The two halves of a robotic mower's chassis meet at a flat flange and must keep out hose jets (IPX5) for years outdoors, yet open for repair. Design the seal between them.

It lies in a groove in the lower half, 4.6 mm wide at its floor, with walls 4 mm high. A rib on the upper half, about 2.5 mm wide, comes down the middle and stops 2.8 mm above the groove's floor; hard stops at twelve screws fix that height.

The groove's middle line is symmetrical. With x from the centre plane and y from the nose, its corners (x/y/radius) are 80/73/18, 83/168/14, 109/203/30, 111/330/20, 125/370/20, 125/463/18 and 102/496/18. The flange is plastic and may bow between screws, so keep the closing force low. We need 30,000 a year.

A low closing force over a long path points to closed-cell foam. A solid rubber cord would push harder and bow the flange between the screws. Closed cells also keep water from soaking through.

I take 4 mm sheet. The rib stops at 2.8 mm, so the foam is pressed by 1.2 mm, or 30%, which leaves some for a flange that isn't quite flat. The strip is 4.2 mm wide in the 4.6 mm groove: 0.2 mm of room on each side lets it drop in without stretching, and the walls then keep it under the rib.

A steel-rule die cuts it as one closed frame, about 254 x 427 mm, so there is no joint to leak. The middle of the sheet is left over. The frame follows the groove's own corners and radii.

The model, in build123d:

```python
"""Rim seal. Closed-cell foam in the groove of the chassis's lower half."""

import math
from build123d import *

SEAL_LINE = [(80, 73, 18), (83, 168, 14), (109, 203, 30), (111, 330, 20), (125, 370, 20), (125, 463, 18), (102, 496, 18)]
SEAL_W = 4.2
SEAL_T = 4


def slope(angle):
    return math.tan(math.radians(angle))


def whole(half):
    """A symmetric outline from its left half."""
    return [*half, *((-p[0], *p[1:]) for p in half[::-1] if p[0])]


def corner(points, k):
    """The directions into and out of a corner, the angle between them, and the way outward."""
    before, at, after = (Vector(*points[i % len(points)][:2]) for i in (k - 1, k, k + 1))
    a, b = (at - before).normalized(), (after - at).normalized()
    return a, b, math.atan2(a.cross(b).Z, a.dot(b)), Vector(a.Y + b.Y, -a.X - b.X).normalized()


def grown(points, grow):
    """Corners (x, y, radius), anticlockwise, moved outward by grow."""
    moved = []
    for k, (x, y, *r) in enumerate(points):
        _, _, turn, out = corner(points, k)
        reach = grow / math.cos(turn / 2)
        moved.append((x + out.X * reach, y + out.Y * reach, max(r[0] + math.copysign(1, turn) * grow, 0.3) if any(r) else 0))
    return moved


def outline(points, z=0, grow=0):
    """A closed wire through such corners."""
    bends, edges = [], []
    for k, (x, y, r) in enumerate(grown(points, grow)):
        a, b, turn, out = corner(points, k)
        tip, run = Vector(x, y, z), r * abs(math.tan(turn / 2))
        bends.append((tip - a * run, tip - out * math.copysign(r / math.cos(turn / 2) - r, turn), tip + b * run, r))
    for k, (start, middle, end, r) in enumerate(bends):
        edges += [Edge.make_three_point_arc(start, middle, end)] if r else []
        edges.append(Edge.make_line(end, bends[(k + 1) % len(bends)][0]))
    return Wire(edges)


def eased(solid, z, r):
    """Rounds the edges that lie at height z."""
    return solid.fillet(r, solid.edges().filter_by_position(Axis.Z, z - 0.01, z + 0.01)) if r else solid


def prism(points, z0, z1, draft=1, grow=0, edge=0):
    """An outline drawn from its root at z0 to z1; it narrows by the draft, and its far edge may be rounded."""
    if not draft:
        return eased(Solid.extrude(Face(outline(points, z0, grow)), (0, 0, z1 - z0)), z1, edge)
    return eased(Solid.make_loft([outline(points, z0, grow), outline(points, z1, grow - abs(z1 - z0) * slope(draft))], True), z1, edge)


def ring(points, inner, outer, z0, z1, draft=1):
    """A wall along an outline, between two distances from it."""
    return prism(points, z0, z1, draft, outer) - prism(points, z0, z1, -draft, inner)


with BuildPart() as seal:
    add(ring(whole(SEAL_LINE), -SEAL_W / 2, SEAL_W / 2, 0, SEAL_T, 0))

result = seal.part
```
